- Job: one of two beams that join the front and rear bodies of a spraying drone and carry its tank.
- Datum: the beam's middle; x outboard, y forward, z up, in mm.
- Body sockets, 30.6 wide and 40.6 high, hold it from y = ±76 to ±128.
- Four vertical M4 bolts pass through each end, at x = ±10, y = ±87 and ±123.
- A cable duct, 15 wide and 36.5 high, runs through from end to end.
- A tank guide straddles the inboard face at y = 0; its two 2.9 mm tapping screws enter from above and below, 6 in from that face.
- Arm clips sit outboard, with 2.9 mm tapping screws at y = ±82 and ±104, z = ±12.
- Bending in the vertical plane: 87 N m at the middle, 72 N m at y = ±87.
- Wet, with farm chemicals.
- 6,000 a year.

The sockets fix the outside at 30 x 40 mm, and the duct needs a hollow, so this is box tube: 6061-T6, sawn to 256 mm, drilled in a jig and anodised against the chemicals.

A 1.5 mm wall leaves 27 x 37 mm inside. The duct stands between the two bolt rows, whose 4 mm shanks leave 16 mm.

Two sections count. At the middle, less the guide's two 2.3 mm pilots, the section modulus is 2,110 mm3, so 87 N m gives 41 MPa. At y = ±87, two 4.5 mm bolt holes in each flange leave 1,740 mm3, and 72 N m gives 41 MPa again. Yield is about 240 MPa.

The clip pilots go through the outboard wall only, 12 mm above and below the middle, away from the flanges that carry the bending.

CAD program (build123d, mm):

```python
"""Side beam. About its own middle; +x is outboard."""

from math import hypot, radians, tan
from build123d import *

M4_CLEAR = 4.5
PILOT_3 = 2.3
BEAM_Z = 441
BEAM_END = 128
BEAM_WIDE, BEAM_HIGH, BEAM_WALL = 30, 40, 1.5
LEG_Y, LEG_BOLT = 105, (10, 18)
LEG_BOLTS = [(sx * LEG_BOLT[0], sy * LEG_BOLT[1]) for sx in (-1, 1) for sy in (-1, 1)]
LOCATOR_SCREW = 6
CLIP_Y = 93
CLIP_Z = 441
CLIP_SCREWS = [(dy, dz) for dy in (-11, 11) for dz in (-12, 12)]
CUT = Mode.SUBTRACT
ALONG_X = Plane.YZ  # sketch axes y, z
ALONG_Y = Plane(origin=(0, 0, 0), x_dir=(0, 0, 1), z_dir=(0, 1, 0))  # sketch axes z, x


def slope(angle):
    return tan(radians(angle))


def box(x0, x1, y0, y1):
    return [(x0, y0), (x1, y0), (x1, y1), (x0, y1)]


def centred(wide, long, x=0, y=0):
    return box(x - wide / 2, x + wide / 2, y - long / 2, y + long / 2)


def inset(outline, by):
    """The outline with its sides moved inward, all by one size or each by its own."""
    sides = list(zip(outline, outline[1:] + outline[:1]))
    turn = 1 if sum(a[0] * b[1] - a[1] * b[0] for a, b in sides) > 0 else -1
    lines = []
    for (a, b), size in zip(sides, by if isinstance(by, list) else [by] * len(sides)):
        long = turn * hypot(b[0] - a[0], b[1] - a[1])
        nx, ny = (a[1] - b[1]) / long, (b[0] - a[0]) / long
        lines.append((nx, ny, nx * a[0] + ny * a[1] + size))
    return [((c * e - b * f) / (a * e - b * d), (a * f - c * d) / (a * e - b * d))
            for (a, b, c), (d, e, f) in zip(lines[-1:] + lines, lines)]


def drawn(outline, plane, r=0):
    with BuildSketch(plane) as sketch:
        Polygon(*outline, align=None)
        if r:
            fillet(sketch.vertices(), r)
    return sketch.sketch


def drafted(sketch, plane, high, taper, mode):
    """Extrudes a sketch off its plane, and leans its sides in by the taper."""
    with BuildPart() as prism:
        extrude(sketch, high, dir=plane.z_dir)
        if taper:
            sides = prism.faces().filter_by(lambda face: abs(face.normal_at().dot(plane.z_dir)) < 0.5)
            draft(sides, Plane(plane.origin, z_dir=plane.z_dir * high), taper)
    add(prism.part, mode=mode)


def pad(outline, z0, z1, taper=0, r=0, on=Plane.XY, mode=Mode.ADD):
    """An outline with corner radius r, extruded from z0 to z1; it narrows toward z1 by the taper."""
    drafted(drawn(outline, on.offset(z0), r), on.offset(z0), z1 - z0, taper, mode)


def posts(centres, d, z0, z1, taper=0, on=Plane.XY, mode=Mode.ADD):
    """Round bosses or holes, d across at z0, that narrow toward z1 by the taper."""
    high, way = abs(z1 - z0), Rot(X=0 if z1 > z0 else 180)
    upright = (Align.CENTER, Align.CENTER, Align.MIN)
    with Locations(*[on.location * Pos(x, y, z0) * way for x, y in centres]):
        if taper:
            Cone(d / 2, d / 2 - high * slope(taper), high, align=upright, mode=mode)
        else:
            Cylinder(d / 2, high, align=upright, mode=mode)


def holes(centres, d, z0, z1, taper=0, on=Plane.XY):
    posts(centres, d, z0, z1, taper, on, CUT)


def clip_screws(end):
    """Where an arm clip's screws enter the beam's outboard wall, as (y, z); z counts from the ground, BEAM_Z below the beam's middle."""
    return [(end * CLIP_Y + dy, CLIP_Z + dz) for dy, dz in CLIP_SCREWS]


with BuildPart() as beam:
    pad(centred(BEAM_HIGH, BEAM_WIDE), -BEAM_END, BEAM_END, r=2, on=ALONG_Y)
    pad(inset(centred(BEAM_HIGH, BEAM_WIDE), BEAM_WALL), -BEAM_END, BEAM_END, r=0.5, on=ALONG_Y, mode=CUT)
    holes([(x, end * LEG_Y + y) for x, y in LEG_BOLTS for end in (1, -1)], M4_CLEAR, -BEAM_HIGH, BEAM_HIGH)
    holes([(LOCATOR_SCREW - BEAM_WIDE / 2, 0)], PILOT_3, -BEAM_HIGH, BEAM_HIGH)
    holes([(y, z - BEAM_Z) for end in (1, -1) for y, z in clip_screws(end)], PILOT_3, BEAM_WIDE / 2 - 2, BEAM_WIDE, on=ALONG_X)

result = beam.part
```
